Please design the fixed half of a length-adjustable link for a hip mechanism. Datum is the upright pin at its end. Two flanged bushes, 8 mm outside and 8 mm long with 12 × 1 mm flanges, are pressed into this half from above and below, with a root radius of up to 1 mm under the flange. The bushed eye turns in a fork with an 18.2 mm gap.

The other half is a bar 11.94 mm high and 8 mm thick. Its inner end sits 30 to 58 mm from the pin, depending on the setting. An M4 screw 72 mm from the pin goes through one of its holes into your part. At the end of travel the link's flank, 7 mm from the pin's axis, lies on a stop pad, which reaches from 6.5 to 20.5 mm along the link from the pin. Loads: 870 N lengthwise, 15 N m of upright bending and, at that pad, 30 N m of sideways bending. Sixteen a year.

The fork leaves 18.2 mm, and two flanges take 2, so the eye is 16 mm high with 0.2 mm of play. The stop pad fixes the flank at 7 mm, which makes the body 14 mm thick with a round end.

For the sliding half I mill a channel 12 mm wide and 8 mm deep, open on one side, so that one cutter makes it without deep boring. It starts 22 mm from the pin, and its corners have a 4.5 mm radius, which still clears the bar's end at 30 mm. The sleeve ends at 80 mm, so 22 mm of bar is held at the longest setting.

That leaves 2 mm walls on a 6 mm floor. The stop governs: 30 N m sideways on about 177 mm³ gives 170 MPa. The floor also carries the M4 thread.

Both mouths of the eye are chamfered 1 mm for the bushes' root radius. 7075-T6 gives the thin walls and the thread strength, and is anodised.

The model, in OpenSCAD:

```openscad
// Link sleeve. The origin is on the pin's axis at mid-height; x is upright, y runs along the link, and z points to the channel's open side.

$fn = 96;

LINK_H = 16;
LINK_W = 14;
BUSH_D = 8;
BUSH_ROOT_R = 1;  // the most that ISO 3547 allows under the flange; both mouths of an eye are chamfered for it
SLEEVE_L = 80;
CHANNEL_FROM = 22;
CHANNEL_R = 4.5;
LINK_SCREW_AT = 72;
LINK_SCREW_D = 4;
TONGUE_H = 12;
TONGUE_T = 8;
eps = 0.01;

// A length of link seen from above, with a round end about its last pin.
module link_side(length) {
    circle(d = LINK_W);
    translate([0, -LINK_W / 2]) square([length, LINK_W]);
}

// The bore for a pin's bushes, with a chamfer at both mouths.
module bush_seats() {
    r = BUSH_D / 2;
    h = LINK_H / 2;
    mouth_r = r + BUSH_ROOT_R + eps;
    rotate([0, 90, 0])
        rotate_extrude()
            polygon([
                [0, -h - eps],
                [mouth_r, -h - eps],
                [r, -h + BUSH_ROOT_R],
                [r, h - BUSH_ROOT_R],
                [mouth_r, h + eps],
                [0, h + eps]
            ]);
}

module channel() {
    translate([0, 0, LINK_W / 2 - TONGUE_T])
        linear_extrude(TONGUE_T + eps)
            offset(r = CHANNEL_R) offset(delta = -CHANNEL_R)
                translate([-TONGUE_H / 2, CHANNEL_FROM])
                    square([TONGUE_H, SLEEVE_L]);
}

difference() {
    rotate([90, 0, 90])
        linear_extrude(LINK_H, center = true)
            link_side(SLEEVE_L);
    channel();
    bush_seats();
    translate([0, LINK_SCREW_AT, 0])
        cylinder(d = LINK_SCREW_D, h = LINK_W + 2 * eps, center = true);
}
```
